Cooling air leaves the electronics bay of a window-cleaning drone through its rear wall, which must pass it through at least 800 mm² of openings, none wider than 4 mm. The wall stands between two plates 40 mm apart, whose straight rear edges are 202 mm long, and is screwed to two posts behind it, each 8 mm square, with M3 screws 39 mm either side of the middle and 6 mm above and below mid-height; a sheet of filter foam lies behind the posts. It carries no load beyond handling, sees rain and spray, and 300 are wanted a year.

With only handling to bear, this can be a plain flat sheet: 1.5 mm 6061, laser-cut, brushed at the edges and anodised. At 39.6 mm high it leaves 0.2 mm at each plate, so it never holds the plates apart and the posts keep that job. Its 198 mm length stays inside the straight edges.

The air goes out through eleven upright slots, 3.2 mm wide and 28 mm high. Each opens 87 mm², which makes 960 mm² together. At a pitch of 6.5 mm they leave bars of 3.3 mm. All eleven lie between the two posts, so no slot is blocked by a post or breaks into a screw hole, and the ends of the wall stay closed against spray. The four screw holes are 3.4 mm.

The part in CadQuery (millimetres):

```python
"""Rear wall. Its few slots let the cooling air out"""

import cadquery as cq

CLEAR = {3: 3.4, 4: 4.5, 5: 5.5}
DECK_GAP = 40
WALL_T, WALL_H = 1.5, DECK_GAP - 0.4
END_WALL_L = 198
SLOT_W = 3.2
SLOT_H = 28
SLOT_PITCH = 6.5
REAR_SLOTS = 11
POST_HOLE_Z = 6
END_POST_X = 39

result = (
    cq.Workplane("XY")
    .box(END_WALL_L, WALL_H, WALL_T, centered=(True, True, False))
    .edges("|Z")
    .fillet(1)
    .faces(">Z")
    .workplane(origin=(0, 0, 0))
    .rarray(2 * END_POST_X, 2 * POST_HOLE_Z, 2, 2)
    .hole(CLEAR[3])
    .faces(">Z")
    .workplane(origin=(0, 0, 0))
    .rarray(SLOT_PITCH, 1, REAR_SLOTS, 1)
    .slot2D(SLOT_H, SLOT_W, 90)
    .cutThruAll()
)
```
